A PTFE packing ring seals the stem of our ball valve, and this nut presses it down. Measure from the neck's top face.

The neck has an M13 x 0.75 internal thread, 7 mm deep, in a 12.3 mm core. The packing's top is 7 mm down. Its box, 12 mm in diameter, begins at 7.3 mm, and the nut has to follow the packing into it by up to 0.9 mm as it is tightened and wears. The stem through the middle is 9.44 mm.

A lever sweeps 3.5 mm above the neck's face; it is taken off for adjustment. The nut is turned with an ordinary spanner, on the installed valve, in damp surroundings. We make 200,000 valves a year, with one nut in each.

There are 3.5 mm between neck and lever, and they must hold both a spanner head and the travel. I give the head 2.2 mm and start it 0.9 mm above the neck. That leaves 0.4 mm under the lever.

The nut is turned from C360 hexagon bar, 14 mm across flats, in one chucking, so bore and thread run true to each other. The bore is 9.6 mm, 0.16 more than the stem, and helps to steady it.

Below the thread is a plain nose, 11.9 mm across and 2.8 mm long. It passes the 12.3 mm core and enters the 12 mm box after the packing. Its flat end covers nearly all of the ring, so the PTFE is pressed evenly.

A 1.5 mm relief under the head gives the threading tool room to run out. The hexagon's top corners are chamfered.

CAD program (CadQuery, mm):

```python
"""Gland nut. Z counts up from the ball's centre; the neck's top face is at Z = 29.5."""

from math import cos, radians, tan
import cadquery as cq

RELIEF = 1.5
NECK_TOP = 29.5
STEM_HOLE = 9.5
PACKING_Z = 19.5
PACKING_H = 3
PACKING_GRIP = 0.04  # drawn just gripping, before the gland nut is tightened to 3 N m
GLAND_D = 13
GLAND_CORE = 11.9
GLAND_BORE, GLAND_NOSE = STEM_HOLE + 0.1, 2.8
TAKE_UP = 0.9  # drawn open; the first 0.3 of it squeezes the packing by a tenth, the rest is for wear
GLAND_Z, GLAND_HEAD_Z, GLAND_TOP = PACKING_Z + PACKING_H - PACKING_GRIP, NECK_TOP + TAKE_UP, 32.6
GLAND_FLATS = 14
GLAND_FACE_D = 13.6
HEX_CHAMFER = 30


def rod(d, start, end):
    """A cylinder along Z."""
    return cq.Workplane("XY", origin=(0, 0, start)).circle(d / 2).extrude(end - start)


def crown(d, face, angle, reach=2):
    """The cutter for a turned chamfer across flats, which leaves a top face of diameter d."""
    return (
        cq.Workplane("XZ")
        .polyline([
            (d / 2, face),
            (d / 2 + reach, face),
            (d / 2 + reach, face - reach * tan(radians(angle))),
        ])
        .close()
        .revolve(360, (0, 0, 0), (0, 1, 0))
    )


def male_thread(d, core, start, tip):
    """A thread at its major diameter, chamfered to the core at its tip."""
    return rod(d, tip, start).faces("<Z").edges().chamfer((d - core) / 2)


gland = (
    cq.Workplane("XY", origin=(0, 0, GLAND_HEAD_Z))
    .polygon(6, GLAND_FLATS / cos(radians(30)))
    .extrude(GLAND_TOP - GLAND_HEAD_Z)
    .cut(crown(GLAND_FACE_D, GLAND_TOP, HEX_CHAMFER))
    # Thread, and the plain nose that presses the packing
    .union(rod(GLAND_CORE, GLAND_Z, GLAND_HEAD_Z))
    .union(male_thread(GLAND_D, GLAND_CORE, GLAND_HEAD_Z - RELIEF, GLAND_Z + GLAND_NOSE))
    .cut(rod(GLAND_BORE, GLAND_Z, GLAND_TOP))
)

result = gland
```
